Two feet carry a gantry's beam on the carriages of its base slides. Take the centre of the carriage's top face as zero.

That face is 48 wide and 54 long, with four M4 threads on a 30 mm square. It also has four reamed 6.5 mm holes, 4.7 deep, on 28 across × 15 along, for locating pins with 4 mm shanks.

The beam is two profiles, one above the other, each 42 high and 15 deep, with centre lines 49 apart. Their flat backs lie 25 behind zero. Each has two M4 threads in its back, 26 apart about the foot's middle and 8 deep. The lower profile may rest on the foot. Ahead of it, over one of the two feet, hangs the beam's bearing block, only 0.5 above the level of that profile's underside.

A 150 N load hangs 142 ahead of the backs, and most of it can come on one foot. Sag at the load matters more than strength. Moving parts come within 23 of the centre line. We build 800 feet a year.

An angle suits this: its toe lies on the carriage and the beam stands in the corner, with its back against the upright. A length of 6061-T6 angle is sawn to 42 mm. Both inside faces are milled in one set-up, true to the sole, so the beam stands upright without fitting.

The load bends the upright with 150 × 0.142 = 21 N m. Through a row of holes, 33 mm of width is left, and at 18 thick the stress is only about 12 N/mm². The thickness is there for stiffness, which grows with its cube. The toe is 8 thick, 70 long from the heel, and ends flush with the carriage. At its rear screws, 10 ahead of the upright, it takes nearly the same moment: 150 × 0.132 = 20 N m. Beside their counterbores 24 mm of width is left in all, so the stress reaches about 77 N/mm², a third of the alloy's yield strength. Most of the sag comes from this short stretch, not from the upright.

The lower profile covers the toe's rear screws, and on one foot the bearing block covers a front one, so all four heads are sunk 4.3 deep. The front counterbores are 7.5 wide and keep clear of the two pin holes. The rear ones are 9, for a longer tool beside the upright. The pin holes are placed from the upright and square the beam to its slides.

CAD program (CadQuery, mm):

```python
"""Beam foot. An angle with its heel on the x axis: the foot lies on a base slide's carriage, the beam stands in the corner.
The centre of the carriage's top face is at y = 43, and +y points ahead."""

import cadquery as cq

MODULE_W = 42
PRESS = 0.02  # interference of a pressed dowel
CLEAR = {3: 3.4, 4: 4.5, 5: 5.5}
M4_BORE_DEEP = 4.3
PIN_DEEP = 4.5
REAM_STOCK, REAM_RUN = 0.2, 0.5  # the drill is so much smaller than the reamer, and goes so much deeper
SHANK_D = 4
GUIDE_HOLES = (28, 15)
CARRIAGE_L = 54
TOOL_HOLES = 30  # four M4 on a square
FOOT_L, FOOT_H, FOOT_T = 70, 85, 8  # a length of angle, milled square inside
UPRIGHT_T = 18  # behind the beam; under the rated load both feet let the tool sink 0.2
REAR_BORE_D, TOE_BORE_D = 9, 7.5  # the counterbores beside the upright take a longer tool, the others clear the pins
RAIL_SPAN = 49
UPRIGHT_ROWS = [MODULE_W / 2, MODULE_W / 2 + RAIL_SPAN]  # above the toe, on each profile's centre line
UPRIGHT_SPAN = 26
UNDERSIDE = cq.Plane(origin=(0, 0, 0), xDir=(-1, 0, 0), normal=(0, 0, -1))


def grid(width, height, middle=0.0):
    return [(x * width / 2, middle + y * height / 2) for x, y in ((-1, -1), (1, -1), (1, 1), (-1, 1))]


def reamed(points, diameter, depth):
    """A blind hole for a dowel at each of the current points."""
    return points.cboreHole(round(diameter) - REAM_STOCK, diameter, depth, depth + REAM_RUN)


FOOT_HOLES = grid(TOOL_HOLES, TOOL_HOLES, FOOT_L - CARRIAGE_L / 2)
FOOT_PINS = grid(*GUIDE_HOLES, FOOT_L - CARRIAGE_L / 2)[2:]  # they set the upright square to its slide
UPRIGHT_HOLES = [(side * UPRIGHT_SPAN / 2, FOOT_T + h) for h in UPRIGHT_ROWS for side in (-1, 1)]

foot = (
    cq.Workplane("YZ")
    .polyline([(0, 0), (FOOT_L, 0), (FOOT_L, FOOT_T), (UPRIGHT_T, FOOT_T), (UPRIGHT_T, FOOT_H), (0, FOOT_H)])
    .close()
    .extrude(MODULE_W / 2, both=True)
)
for holes, diameter in ((FOOT_HOLES[:2], REAR_BORE_D), (FOOT_HOLES[2:], TOE_BORE_D)):
    foot = (
        foot.copyWorkplane(cq.Workplane("XY", origin=(0, 0, FOOT_T)))
        .pushPoints(holes)
        .cboreHole(CLEAR[4], diameter, M4_BORE_DEEP)
    )
foot = foot.copyWorkplane(cq.Workplane("XZ")).pushPoints(UPRIGHT_HOLES).hole(CLEAR[4])
foot = reamed(foot.copyWorkplane(cq.Workplane(UNDERSIDE)).pushPoints(FOOT_PINS), SHANK_D - PRESS, PIN_DEEP)

result = foot
```
